The thigh is the upper link of a toy frog's kicking hind leg; with one on each side, 100,000 are needed a year. Its datum is the hip axis. It turns there on a 5 mm steel bush, whose barrel stands 9.5 mm beyond a flange at the thigh's inner side, under a screw head 8 mm wide and 2.4 mm high. At the knee, 23 mm away, it holds the shin's pivot by a 3.5 mm wood screw that enters 9 mm from the outer side. The shin passes 13.75 mm outside the thigh's inner face. A rear tyre of 58 mm turns in the thigh's own plane, its centre 57.8 mm from the hip; the hip–knee line comes within 60° of the line to that centre, and a 12 mm finger must still pass between thigh and tyre. Pulls reach 90 N.

The thigh is routed from 12 mm beech with the grain from hip to knee. That leaves 1.75 mm to the shin. The bush's barrel is shorter than the thigh is thick, so the hip screw's head must sink in: a recess 8.5 mm wide and 3 mm deep. The 9 mm of wood left under it runs on the 9.5 mm barrel with 0.5 mm of side play, in a 5.5 mm bore.

At the knee, the risk is a screw splitting the end grain. The round end has a radius of 8 mm about a point 3 mm beyond the screw, which puts 11 mm of wood past its axis. The pilot is 2.5 mm wide and 10 mm deep, so the point stays covered. At its lowest, this end is 13.3 mm from the tyre.

The hip end has a radius of 9 mm, which leaves 4.75 mm round the recess. The outline is symmetrical about the hip–knee line, so one piece turned over serves both sides and needs one set of jigs.

The model, in CadQuery:

```python
"""Thigh."""

import math
import cadquery as cq

EDGE = 1.5  # radius on the edges of boards and wheels
PLAY = 0.5  # running play in wood, on a diameter or beside a washer
LINK_T = 12
THIGH_L = 23
KNEE_REACH = THIGH_L + 3  # the round end lies past the knee screw, so that the end grain doesn't split
HIP_R, KNEE_R = 9, 8
BUSH_D = 5
BUSH_L = 11
FLANGE_T = 1.5
PIVOT_PILOT_D = 2.5
KNEE_SCREW_L = 20
KNEE_PILOT_DEPTH = KNEE_SCREW_L - BUSH_L + 1
RECESS_D = 8.5
RECESS_DEPTH = LINK_T - (BUSH_L - FLANGE_T - PLAY)


def thigh_outline():
    lean = math.asin((HIP_R - KNEE_R) / KNEE_REACH)
    s, c = math.sin(lean), math.cos(lean)
    return (
        cq.Workplane("XY")
        .moveTo(HIP_R * s, HIP_R * c)
        .threePointArc((-HIP_R, 0), (HIP_R * s, -HIP_R * c))
        .lineTo(KNEE_REACH + KNEE_R * s, -KNEE_R * c)
        .threePointArc((KNEE_REACH + KNEE_R, 0), (KNEE_REACH + KNEE_R * s, KNEE_R * c))
        .close()
    )


thigh = (
    thigh_outline()
    .extrude(LINK_T / 2, both=True)
    .faces("|Z")
    .edges()
    .fillet(EDGE)
    .faces(">Z")
    .workplane(origin=(0, 0, 0))
    .cboreHole(BUSH_D + PLAY, RECESS_D, RECESS_DEPTH)
    .faces(">Z")
    .workplane(origin=(THIGH_L, 0, 0))
    .hole(PIVOT_PILOT_D, KNEE_PILOT_DEPTH)
)

result = thigh
```
